Under a small camera drone, a removable cover must close the electronics bay and carry a downward-looking camera, 8.6 mm square, at y 36. With x from the centreline, y aft and z up from the ground, the bay's rim lies at z 20, 54.8 mm wide from y -44.9 to 63.8, and four screw posts end at z 20.8 at (±23.6, -21) and (±23.6, 44), for 1.7 mm tapping screws with 3.2 mm heads. Seven heat-sink fins, each 1.5 mm thick at 4 mm pitch about the centreline, hang down to z 16 from y -23 to 17.5; they need open air, and stones or stubble must not strike them first. Nothing may hang below z 14. The drone flies in dry weather with light dust, and 30,000 covers are needed a year.

The fins need moving air, so the cover has one opening, 28 x 44.5 mm, and they stand through it. Three 1.4 mm slots in each side let more air into the bay.

I mould it in PC-ABS as a 1.1 mm tray, 3 mm deep. It needs only two mould halves, since the slots, and the bars under the fins, are formed in the direction of opening.

Four hollow feet reach down to z 14, the lowest allowed, so flat ground meets the feet first. Feet alone would not do: between them the fins hang 1 mm below the tray, and with nothing under them stones and stubble would strike them first. So a bar runs under each fin, 1.5 mm wide and from z 15.6 down to 14.4, which is 0.4 mm short of the feet. Ramps join it to the tray at both ends of the opening, and a like crossbar ties the bars at mid-length and joins the tray at both sides. The 2.5 mm gaps between the bars leave the fins their air. A push of a few newtons bends a bar the 0.4 mm up to its fin, which then backs it, but the stone still meets the bar first.

At each screw a 5.6 mm boss rises to the chassis post at z 20.8. The head sinks into a well and clamps 1.2 mm of plastic. A square frame with an 8.7 mm opening locates the camera, and the hole under its lens widens downward to keep the view clear.

The model, in CadQuery:

```python
"""Belly cover."""

import math
import cadquery as cq

THIN = 1.1
DRAFT = 1.0
COVE, ROOT = 0.6, 0.4  # the radius round the tray's floor inside and in the guard bars' corners, and round the floor of each foot's hollow
SCREW_HOLE = 1.9
SCREW_WELL = 3.7
SIDES = (1, -1)
KEEL = 20
BELLY = 17
KEEL_HALF, KEEL_TAIL = 27.4, 63.8
BULKHEAD_Y = -44.5
BELLY_SCREWS = [(s * 23.6, y) for y in (-21, 44) for s in SIDES]
BELLY_FEET, BELLY_FOOT = [(s * x, y, width, length) for x, y, width, length in ((22, -33, 4.5, 13), (22.9, 17.5, 5.5, 30)) for s in SIDES], 3
GILL_Y, GILL_PITCH, GILL_WIDTH, GILL_SLANT, GILL_TOP = 15, 3.8, 1.4, 2.6, 18.9
FIN = 1.5
FIN_Y = (-23, 17.5)
FINS = 7
FIN_PITCH = 4
GUARD_Z = (14.4, 15.6)  # the bars under the fins, which end at z 16
FLOW_Y = 36


def taper(w0, w1, draft):
    return abs(w1 - w0) * math.tan(math.radians(draft))


def ring(width, length, r, x, y, z):
    """A rectangle with rounded corners, centred on (x, y) at height z."""
    sketch = cq.Sketch().rect(width, length)
    if r:
        sketch = sketch.vertices().fillet(r)
    return sketch.moved(cq.Location(cq.Vector(x, y, z)))


def loft(*sketches):
    return cq.Workplane("XY").placeSketch(*sketches).loft(ruled=True)


def prism(width, length, r, x, y, z0, z1, draft):
    """The rounded rectangle at z0, which narrows on its way to z1."""
    by = taper(z0, z1, draft)
    return loft(
        ring(width, length, r, x, y, z0),
        ring(width - 2 * by, length - 2 * by, r and r - by, x, y, z1),
    )


def block(x0, x1, y0, y1, z0, z1):
    return cq.Workplane("XY", origin=(x0, y0, z0)).box(x1 - x0, y1 - y0, z1 - z0, centered=False)


def belly_form(wall=0.0, corner=0.0):
    front = BULKHEAD_Y - 0.4
    rings = [(1.9 - wall * 0.4, BELLY + wall), (0.2, KEEL - 1.3 + wall * 0.4), (0, KEEL + wall)]
    return loft(*(
        ring(
            2 * (KEEL_HALF - wall - by),
            KEEL_TAIL - front - 2 * (wall + by),
            max(2.2 - wall - by, 0.15, corner),
            0, (front + KEEL_TAIL) / 2, height,
        )
        for by, height in rings
    ))


def gill(y):
    """A slanted slot in the side of the belly, wider towards the bottom."""
    bottom = BELLY - BELLY_FOOT - 1  # out through the rear feet
    slope = GILL_SLANT / 7

    def section(grow, z):
        x0, x1 = 21.5 - grow, 28.5
        side = grow * math.hypot(1, slope)
        low = [y + (x - 21.5) * slope - side for x in (x0, x1)]
        width = GILL_WIDTH + 2 * side
        points = [(x0, low[0]), (x1, low[1]), (x1, low[1] + width), (x0, low[0] + width), (x0, low[0])]
        return cq.Sketch().polygon(points).vertices("<X").fillet(0.4 + grow).moved(cq.Location(cq.Vector(0, 0, z)))

    return loft(section(0, GILL_TOP), section(taper(GILL_TOP, bottom, DRAFT), bottom))


def guard_side(start, end):
    """A guard bar's side view: it spans the opening from start to end, and ramps lead up from it into the tray."""
    (low, high), top = GUARD_Z, BELLY + 0.3
    points = [
        (start - 3, top), (start - 0.1, low), (end + 0.1, low), (end + 3, top),
        (end - 0.2, top), (end - 0.4, high), (start + 0.4, high), (start + 0.2, top),
        (start - 3, top),
    ]
    return cq.Sketch().polygon(points).vertices(">>Y[1]").fillet(COVE)


def make_belly_cover():
    half = (FINS - 1) / 2 * FIN_PITCH + FIN + 0.5
    middle = sum(FIN_Y) / 2

    belly = belly_form()
    for x, y, width, length in BELLY_FEET:
        belly = belly.union(prism(width, length, 1.8, x, y, BELLY + 0.3, BELLY - BELLY_FOOT, 5))
    belly = belly.cut(belly_form(THIN, COVE + 0.2).faces("<Z").edges().fillet(COVE))
    for x, y, width, length in BELLY_FEET:
        hollow = prism(width - 2, length - 2, 0.9, x, y, BELLY + THIN + 0.1, BELLY - BELLY_FOOT + THIN, 5)
        belly = belly.cut(hollow.faces("<Z").edges().fillet(ROOT))

    # Screw posts, kept within the walls
    room = (
        belly_form(THIN / 2)
        .cut(block(-30, 30, -50, 70, KEEL - 0.05, 30))
        .union(block(-25.9, 25.9, -40, 60, KEEL - 0.5, KEEL + 2))
    )
    z0, z1 = BELLY + 0.5, KEEL + 0.8
    for x, y in BELLY_SCREWS:
        post = cq.Solid.makeCone(2.8, 2.8 - taper(z0, z1, DRAFT), z1 - z0, pnt=cq.Vector(x, y, z0))
        belly = belly.union(cq.Workplane(obj=post).intersect(room))

    # The flow sensor's frame and its window
    frame = cq.Workplane("XY", origin=(0, FLOW_Y, BELLY + 0.5)).rect(10.8, 10.8).extrude(KEEL - BELLY).edges("|Z").fillet(1)
    pocket = cq.Workplane("XY", origin=(0, FLOW_Y, BELLY + THIN)).rect(8.7, 8.7).extrude(KEEL + 1 - BELLY - THIN)
    z0, z1 = BELLY - 0.1, BELLY + THIN + 0.1
    window = cq.Solid.makeCone(3.25, 3.25 - taper(z0, z1, 30), z1 - z0, pnt=cq.Vector(0, FLOW_Y, z0))
    belly = belly.union(frame).cut(pocket).cut(cq.Workplane(obj=window))

    wells = (
        cq.Workplane("XY", origin=(0, 0, BELLY - 1))
        .pushPoints(BELLY_SCREWS)
        .circle((SCREW_WELL - 0.2) / 2)
        .extrude(KEEL - 0.4 - (BELLY - 1))
    )
    holes = (
        cq.Workplane("XY", origin=(0, 0, BELLY))
        .pushPoints(BELLY_SCREWS)
        .circle(SCREW_HOLE / 2)
        .extrude(KEEL + 1 - BELLY)
    )
    belly = belly.cut(wells).cut(holes)

    # Three slanted slots in each side of the belly
    for k in range(3):
        slot = gill(GILL_Y + k * GILL_PITCH)
        belly = belly.cut(slot).cut(slot.mirror("YZ"))

    # the heat sink's fins stand through it in the open air
    opening = block(-half, half, FIN_Y[0] - 2, FIN_Y[1] + 2, BELLY - 1, BELLY + 2).edges("|Z").fillet(1.5)
    belly = belly.cut(opening)

    # A guard bar under each fin, and a crossbar that ties them
    def strip(width, length, x):
        return prism(width, length, 0, x, middle, GUARD_Z[0] - 0.1, BELLY + 1, -DRAFT)

    bars = (
        cq.Workplane("YZ", origin=(-half, 0, 0))
        .placeSketch(guard_side(FIN_Y[0] - 2, FIN_Y[1] + 2))
        .extrude(2 * half)
    )
    for k in range(FINS):
        belly = belly.union(bars.intersect(strip(FIN, 60, (k - (FINS - 1) / 2) * FIN_PITCH)))
    crossbar = (
        cq.Workplane("XZ", origin=(0, middle + 2, 0))
        .placeSketch(guard_side(-half, half))
        .extrude(4)
        .intersect(strip(40, FIN, 0))
    )
    return belly.union(crossbar)


result = make_belly_cover()
```
